Make the elbow of a robot waiter look like a ball joint. Behind it is a single bent steel tube, 30 mm outside, with a bend radius of 60 mm: the forearm is level, the upper arm rises backward at 23.3 degrees. The datum is the point where the two axes cross.

A vertical M6 bolt passes through the forearm 23 mm ahead of it. Its head, 10 mm wide, sits on top of the tube and must be reached with a key. A 12 mm spacer runs from the tube's underside down to the tray's support, whose top is 43 mm below the forearm's axis. Stay within 42 mm of the datum.

The cover goes on over the tube's end, before bolt and spacer. It carries nothing, but chairs hit it. One for each arm, the same for both: 200 a year.

A ball in one piece that has to travel along a bent tube can't fit tightly. I make it a hollow sphere, 76 mm across with a 2 mm wall, leaving 5 mm above the tray's support. Nylon is tough enough for chairs, and laser-sintered from powder it needs no mould for the undercut hollow. It is sanded and painted.

Each mouth is 31.6 mm wide and follows its own part of the tube, 23.3 degrees apart. Both are set 0.7 mm low, so the ball rests on top of the tube with hardly a gap, and the 1.5 mm of play lies below, where it isn't seen. That play lets it slide round the bend.

On top an 11 mm hole admits the bolt's head; below, a 12.5 mm hole passes the spacer. With both fitted, the cover can neither slide nor turn. A bed of sealant stops it rattling. It is symmetrical, so it serves either arm.

The model, in FreeCAD:

```python
"""Elbow cover. It lies on the tube; its two mouths have room below, so that it slides along the tube and round the bend.
The origin is where the two axes cross; y points up, and z forward along the forearm."""

import math
import FreeCAD as App
import Part
from FreeCAD import Vector

BOND = 0.1
SHOULDER_Z = 813
FOREARM_Z = 734
UPPER_ARM = 200
DROP = math.degrees(math.asin((SHOULDER_Z - FOREARM_Z) / UPPER_ARM))
ROD_D = 30
COVER_T = 2
ELBOW_R, ELBOW_MOUTH, ELBOW_SCREW, ELBOW_HOLE = 38, 31.6, 23, 11
SPACER_D = 12

cover = Part.makeSphere(ELBOW_R).cut(Part.makeSphere(ELBOW_R - COVER_T))
cover = cover.rotated(Vector(0, 0, 0), Vector(0, 1, 0), 90)

for turn, z in ((0, 0), (DROP, -2 * ELBOW_R)):
    mouth = Part.makeCylinder(ELBOW_MOUTH / 2, 2 * ELBOW_R, Vector(0, BOND - (ELBOW_MOUTH - ROD_D) / 2, z))
    cover = cover.cut(mouth.rotated(Vector(0, 0, 0), Vector(1, 0, 0), turn))

for d, side in ((ELBOW_HOLE, 1), (SPACER_D + 0.5, -1)):
    cover = cover.cut(Part.makeCylinder(d / 2, 2 * ELBOW_R, Vector(0, 0, ELBOW_SCREW), Vector(0, side, 0)))

result = cover
Part.show(result)
```
